- Closes the gap where a wheel motor's flat lead leaves its gear case, low down on a driverless truck.
- The lead passes through a notch in the case wall, 14 mm wide and 5 mm deep. A flat cover, bolted on, closes the notch's open side.
- The lead is 8 x 2 mm with rounded edges and passes through the middle of the notch.
- Along the lead, the wall is at least 7 mm thick.
- Nothing moves once the cover is on. The seal must keep floor dust and splashes out, and tolerate traces of grease from inside.
- 1,200 a year.

The joint is static and the cover already presses on it, so a plain block of rubber is enough. NBR tolerates the grease. Its outline is the same all the way through, so it can be laser-cut from 2.5 mm sheet without a mould, and 2.5 mm fits easily in the 7 mm wall.

The block is 6 mm high for a notch 5 mm deep, so the cover squeezes it by a sixth. At 14.6 mm wide it also presses on both sides of the 14 mm notch. A slot of 8 x 2 mm with 0.9 mm corner radii takes the lead at its own size, and the squeeze closes the rubber onto it. That leaves 2 mm of rubber above and below the lead, and 3.3 mm at each end.

The part in FreeCAD (millimetres):

```python
"""Lead seal. Closes the notch round the motor's flat lead; drawn as it is cut."""

import FreeCAD as App
import Part
from FreeCAD import Vector

LEAD_SEAL_W, LEAD_SEAL_H, LEAD_SEAL_T = 14.6, 6, 2.5  # the cover squeezes it by a sixth


def centred(width, height, thickness):
    """A box centred on the z axis, standing on z = 0."""
    return Part.makeBox(width, height, thickness, Vector(-width / 2, -height / 2, 0))


window = centred(8, 2, LEAD_SEAL_T)
corners = [e for e in window.Edges if abs(e.Vertexes[0].Z - e.Vertexes[1].Z) > 1e-4]
window = window.makeFillet(0.9, corners)

seal = centred(LEAD_SEAL_W, LEAD_SEAL_H, LEAD_SEAL_T).cut(window)

result = seal
Part.show(result)
```
